First link of a powered prosthetic index finger; it houses the drive. Datum: knuckle axis, z toward the tip, −y the palm.
- Joints: 3 mm pins at y 0, z 0 and y 10.4, z 55, in bushes 4.5 mm outside with 1.55 mm flanges, between forks 15.2 mm apart.
- On the axis y 10.4: a gearmotor, 10 x 33 mm, from z 9; a worm, 8.8 x 6 mm, at z 0, between two guides with 5 mm shanks and 1 mm flanges.
- The worm runs on a fixed wheel about the knuckle, 6 mm wide, radius 7.9.
- A lid with a 9.95 mm plug closes the end at z 58.5.
- Travel 0 to 91 degrees, stopped by the knuckle fork's floor at z −6.5 and that floor's front edge at y −6.
- The motor's plug needs a 5.8 mm way out near z 44, 50 degrees behind the pin's direction.

Loads: 50 N at z 81; 820 N of worm thrust. Sweat. 40 a year.

Motor, worm and both guides share one shaft, so their seats must be in line. I mill the link from 7075 bar in one piece and bore the motor seat and both guide seats along one axis. Worm and guides go in sideways, through a slot 9.6 mm wide on the palm side.

The forks leave 12 mm of width between the bush flanges. Round the 10 mm motor that makes a tube with a 1 mm wall. 50 N at z 81 bends it at its root, z 16, with at most 3.25 N m: 37 MPa.

Beside the slot stand two cheeks of 1.2 mm. The worm's 820 N press their bush seats with 820 / (2 × 1.2 × 4.5) = 76 MPa. Between slot and guide seats only 0.8 mm is left, so the guides may have just a light press.

The tail ends at z −6.4 and lands on the fork's floor when open; the lugs' flats, at y −6.39, meet its front edge at 91 degrees. An M2 set screw from the palm side locks the gearhead.

The part in build123d (millimetres):

```python
"""Index phalanx."""

import math
from build123d import *

MODULE = 0.8
TEETH = 17
WORM_PITCH_D = 7.2
WORM_L = 6
PITCH_R = MODULE * TEETH / 2
TUBE_Y = PITCH_R + WORM_PITCH_D / 2
MOTOR_D = 10
MOTOR_Z = 9
GUIDE_T = 1
GUIDE_SEAT_D = 5
END_PLAY = 0.03
WORM_ROOM = WORM_L / 2 + END_PLAY + GUIDE_T
TUBE_D, TAIL, TAIL_R, LUG_R = 12, 6.4, 2, 8
RING_Z, RING_W, RING_DEPTH = 5.5, 0.4, 0.2  # the seam round the back of the knuckle end
GUSSET_Z, GUSSET_ANGLE, HEAD_D = 16, 48, 36
SEAT_STEP_D, SEAT_STEP = 9.8, 0.6  # run-out of the motor seat
SLOT_W, SLOT_Y, SLOT_Z, SLOT_R = 9.6, 7.1, 8.2, 2  # guides and worm go in through the slot
SET_SCREW_D, SET_SCREW_L, SET_SCREW_Z, SET_SPOT_D = 2, 3, 11.5, 3
LEAD_HOLE_D = 5.8
LEAD_HOLE_Z = 44.2
INDEX_LEAD_BEARING = 50
INDEX_L, TUBE_L, INDEX_RANGE, THUMB_RANGE = 55, 58.5, 91, 110
BUSH_D = 4.5
LEAD_IN = 0.3
KNUCKLE_H = 8.5
FLOOR_T = 2
FOOT_FRONT = 6
INDEX_LUG, THUMB_LUG = (round((KNUCKLE_H - FLOOR_T) * math.sin(a) + FOOT_FRONT * math.cos(a), 2) for a in map(math.radians, (INDEX_RANGE, THUMB_RANGE)))
UP = (Align.CENTER, Align.CENTER, Align.MIN)


def sin(a):
    return math.sin(math.radians(a))


def cos(a):
    return math.cos(math.radians(a))


def hull(*circles):
    """The face that a band round these circles (u, v, radius) encloses; they are listed anticlockwise, and a corner has radius 0."""
    spans = []
    for (u0, v0, r0), (u1, v1, r1) in zip(circles, (*circles[1:], circles[0])):
        side = math.degrees(math.atan2(v1 - v0, u1 - u0) - math.acos((r0 - r1) / math.hypot(u1 - u0, v1 - v0)))
        spans.append(((u0 + r0 * cos(side), v0 + r0 * sin(side)), (u1 + r1 * cos(side), v1 + r1 * sin(side)), side))
    edges = []
    for (u, v, r), before, after in zip(circles, (spans[-1], *spans), spans):
        if r:
            mid = before[2] + (after[2] - before[2]) % 360 / 2
            edges.append(Edge.make_three_point_arc(before[1], (u + r * cos(mid), v + r * sin(mid)), after[0]))
        edges.append(Edge.make_line(after[0], after[1]))
    return Face(Wire(edges))


ALONG_X = Rot(0, 90, 0)


def head_section(lug):
    """Across the knuckle end of a first phalanx: round at the back, flat at the sides."""
    return hull((-TUBE_D / 2, -lug, 0), (TUBE_D / 2, -lug, 0), (0, TUBE_Y, TUBE_D / 2))


GUSSET_FOOT = GUSSET_Z - (HEAD_D - TUBE_D) / 2 / math.tan(math.radians(GUSSET_ANGLE))
SET_SPOT_Y = TUBE_Y - MOTOR_D / 2 - SET_SCREW_L


def worm_room():
    """Open to the palm side, round at the back, and shut at both ends by the phalanx's own walls."""
    with BuildPart() as room:
        extrude(hull((-SLOT_W / 2, 0, 0), (SLOT_W / 2, 0, 0), (0, TUBE_Y, SLOT_W / 2)), amount=WORM_ROOM, both=True)
        fillet([e for e in room.edges().filter_by(Plane.XY) if e.center().Y > 1], SLOT_R)
    return room.part


INDEX_HINGES = [(0, 0), (TUBE_Y, INDEX_L)]
lug = INDEX_LUG
lead_bearing = INDEX_LEAD_BEARING
hinges = INDEX_HINGES

tube = Pos(0, TUBE_Y, 0)
with BuildPart() as phalanx:
    with BuildSketch(Plane.XY.offset(-TAIL)):
        add(head_section(lug))
    extrude(amount=TAIL + TUBE_L)
    fillet(phalanx.edges().group_by(Axis.Z)[0].sort_by(Axis.Y)[1:], TAIL_R)
    # Tube and gusset
    with BuildSketch(Plane.XZ.offset(-TUBE_Y)):
        Polygon((HEAD_D / 2, GUSSET_FOOT), (HEAD_D / 2, TUBE_L), (TUBE_D / 2, TUBE_L), (TUBE_D / 2, GUSSET_Z), align=None)
    revolve(axis=Axis((0, TUBE_Y, 0), (0, 0, 1)), mode=Mode.SUBTRACT)
    # Round of the lugs, the worm's room, and the slot for the segment
    with BuildSketch(Plane.YZ):
        with Locations((-lug, -TAIL)):
            Rectangle(2 * LUG_R, 2 * LUG_R)
        with Locations((LUG_R - lug, LUG_R - TAIL)):
            Circle(LUG_R, mode=Mode.SUBTRACT)
    extrude(amount=TUBE_D, both=True, mode=Mode.SUBTRACT)
    add(worm_room(), mode=Mode.SUBTRACT)
    with BuildSketch(Plane.XZ.offset(-SLOT_Y)):
        with Locations((0, SLOT_Z)):
            RectangleRounded(SLOT_W, 20, SLOT_R, align=(Align.CENTER, Align.MAX))
    extrude(amount=SLOT_Y + LUG_R, mode=Mode.SUBTRACT)
    # Motor seat 10 H7 and both guide seats 5 H7, in one line
    with Locations(tube * Pos(0, 0, TUBE_L)):
        CounterSinkHole(MOTOR_D / 2, MOTOR_D / 2 + LEAD_IN, TUBE_L - MOTOR_Z - SEAT_STEP, 90)
        Hole(SEAT_STEP_D / 2, TUBE_L - MOTOR_Z)
        Hole(GUIDE_SEAT_D / 2)
    # Seam
    with BuildSketch(Plane.XY.offset(RING_Z)):
        with Locations((0, TUBE_Y)):
            Rectangle(2 * TUBE_D, TUBE_D, align=(Align.CENTER, Align.MIN))
            Circle(TUBE_D / 2 - RING_DEPTH, mode=Mode.SUBTRACT)
            with GridLocations(2 * (TUBE_D - RING_DEPTH), 0, 2, 1):
                Circle(TUBE_D / 2)
    extrude(amount=-RING_W, mode=Mode.SUBTRACT)
    # Set screw, lead hole, bush seats
    with Locations(Pos(0, SET_SPOT_Y, SET_SCREW_Z) * Rot(90, 0, 0)):
        Cylinder(SET_SPOT_D / 2, 5, align=UP, mode=Mode.SUBTRACT)
        Hole(SET_SCREW_D / 2, SET_SCREW_L + 1)
    with Locations(tube * Pos(0, 0, LEAD_HOLE_Z) * Rot(0, 0, lead_bearing) * ALONG_X):
        Cylinder(LEAD_HOLE_D / 2, TUBE_D, align=UP, mode=Mode.SUBTRACT)
    with BuildSketch(Plane.YZ):
        with Locations(*hinges):
            Circle(BUSH_D / 2)
    extrude(amount=TUBE_D, both=True, mode=Mode.SUBTRACT)

result = phalanx.part
```
